We need a tyre for the undriven wheels of a pool cleaner that rolls on a soft vinyl liner. It must not mark or cut the liner, and must stay on its rim without glue.

With z measured outward from the wheel's inner face, the rim runs from a flange 2 mm thick and 113 mm across. Its diameter falls from 108.4 mm at the flange to 107.6 mm at z 28.6, where a rounded edge begins. The face of the wheel starts at about z 30, and the tyre should not stand past it. The axle sits 60 mm above the floor.

Each tyre carries 2 to 3 N under water, but up to 80 N when the robot is set down full on paving. It also gets pushed sideways by about 1.5 N while the robot curves. Chlorine, sun, sand; 80,000 a year.

A soft thermoplastic elastomer is kind to the liner and can be moulded in short cycles. It also stretches, and that is the fastening: the bore is 1.2 mm under the rim on the radius, a stretch of about 2%, and follows the rim's taper. A bevel at the inner edge leads it on, and the flange stops it.

The tyre is 27.5 mm wide and 117.8 mm across as moulded, with some 6 mm of rubber. The tread is highest in the middle and falls 0.3 mm to each side, which gives the mould its parting line.

On the wheel it measures 120 mm, because the tread moves out by about 1.1 mm on the radius when the bore is stretched onto the rim. The tread and the scallops' floors are moulded that much further in. A tyre moulded 120 mm across would grow to 122 mm, and the axle would sit 61 mm above the floor instead of 60.

Fourteen scallops, up to 1.7 mm deep, are cut in from each edge, with the two rows half a pitch apart. They stop 11 mm in. A plain band of 5.5 mm is left all the way round, so the wheel rolls evenly and doesn't step from lug to lug.

The part in CadQuery (millimetres):

```python
"""Tyre."""

import math
import cadquery as cq

DRAFT = 1.5
LEAN = math.tan(math.radians(DRAFT))
WHEEL_D = 120
WHEEL_W = 30
DISC_R = 54
WHEEL_FLANGE, TYRE_STRETCH = 2, 1.4  # stop for the tyre, and its bore's undersize
TREAD_GROWTH = 1.1  # on the radius, as the tyre is stretched onto the wheel
SCALLOPS, SCALLOP_W, SCALLOP_L, SCALLOP_DEPTH = 14, 16, 12, 2


def make_tyre():
    r, bore, middle = WHEEL_D / 2 - TREAD_GROWTH, DISC_R - TYRE_STRETCH, (WHEEL_FLANGE + WHEEL_W) / 2
    section = [  # its bore is stretched onto the wheel
        (bore + 0.4, WHEEL_FLANGE + 1),
        (DISC_R + 0.2, WHEEL_FLANGE),
        (r - 0.3, WHEEL_FLANGE),
        (r, middle),
        (r - 0.3, WHEEL_W - 0.5),
        (bore, WHEEL_W - 0.5),
    ]
    tyre = (
        cq.Workplane("XZ")
        .polyline(section)
        .close()
        .revolve(360, (0, 0, 0), (0, 1, 0))
        .edges(cq.selectors.RadiusNthSelector(-2))
        .fillet(1.5)
    )

    base = (SCALLOP_W + 1) / 2
    top = base - SCALLOP_L / math.tan(math.radians(68))
    scallop = (
        cq.Workplane("XY")
        .polyline([(-base, 0), (base, 0), (top, SCALLOP_L), (-top, SCALLOP_L)])
        .close()
        .extrude(4)
        .edges("|Z and >Y")
        .fillet(4)
    )
    for row, (edge, way) in enumerate(((WHEEL_FLANGE - 1, 1), (WHEEL_W + 0.5, -1))):
        plane = cq.Plane(origin=(r - SCALLOP_DEPTH, 0, edge), xDir=(0, way, 0), normal=(1, 0, -way * LEAN))
        cutter = cq.Workplane(obj=scallop.val().moved(cq.Location(plane)))
        for k in range(SCALLOPS):
            tyre = tyre.cut(cutter.rotate((0, 0, 0), (0, 0, 1), 360 * (k + row / 2) / SCALLOPS))
    return tyre


result = make_tyre()
```
